Where a drone camera's wiring enters the tilting head, it must be held in the mouth of a hollow shaft that turns with the head. Otherwise the twist behind it would work on the head's plug.

Requirements, measured from the inner end of the seat:
- Harness 1.4 mm across, made of fine coaxial wires, with plugs already on both ends.
- Seat bore 4.2 mm. At its inner end a cone narrows it to 3.6 mm; 2.1 mm further out is the shaft's end face, where the mouth flares to 4.8 mm.
- The harness must not slip through the part. The part is pushed in from the flared side and must not slide further down the shaft.
- Nothing may stand out of the shaft.
- The wires must not be crushed.
- 500 a year, at -10 to 76 °C.

I use a soft ring that grips the bore by its own squeeze. It is cut from 1.5 mm silicone sheet, which before the squeeze is 0.6 mm less than the room up to the shaft's face.

It needs most of that room. Silicone keeps its volume, and the ring's section of 14.8 mm² must go into the 12.3 mm² between harness and bore, so it grows about a fifth longer there. Squeezed, it is about 1.8 mm long and ends 0.3 mm inside the face. A ring of 2 mm sheet could stand out of the shaft by about 0.2 mm.

The outside is 4.6 mm for a bore of 4.2 mm. The 0.4 mm of squeeze holds it, and the flared mouth gathers it in. It is too large for the 3.6 mm bore beyond, so it stops on the cone.

The hole matches the harness at 1.4 mm, and the ring is bonded there at a mark, so the grip on the wires doesn't rest on pressure alone. The harness has a PTFE wrap, which must be etched there for the glue to hold. A radial slit 0.2 mm wide lets it open round the harness with the plugs in place.

CAD program (CadQuery, mm):

```python
"""Harness bush. It is bonded round the harness at its mark, and follows it into the pitch shaft's flared mouth."""

import cadquery as cq

BUSH_SEAT_D = 4.2
RELIEF_SLIT = 0.2
HARNESS_D = 1.4
BUSH_T, BUSH_SQUEEZE = 1.5, 0.4  # holds the harness in the pitch shaft, where the squeeze makes it 1.8 long

slit = cq.Workplane("XY").box(BUSH_SEAT_D, RELIEF_SLIT, BUSH_T, centered=(False, True, False))

bush = (
    cq.Workplane("XY")
    .circle((BUSH_SEAT_D + BUSH_SQUEEZE) / 2)
    .circle(HARNESS_D / 2)
    .extrude(BUSH_T)
    .cut(slit)
)

result = bush
```
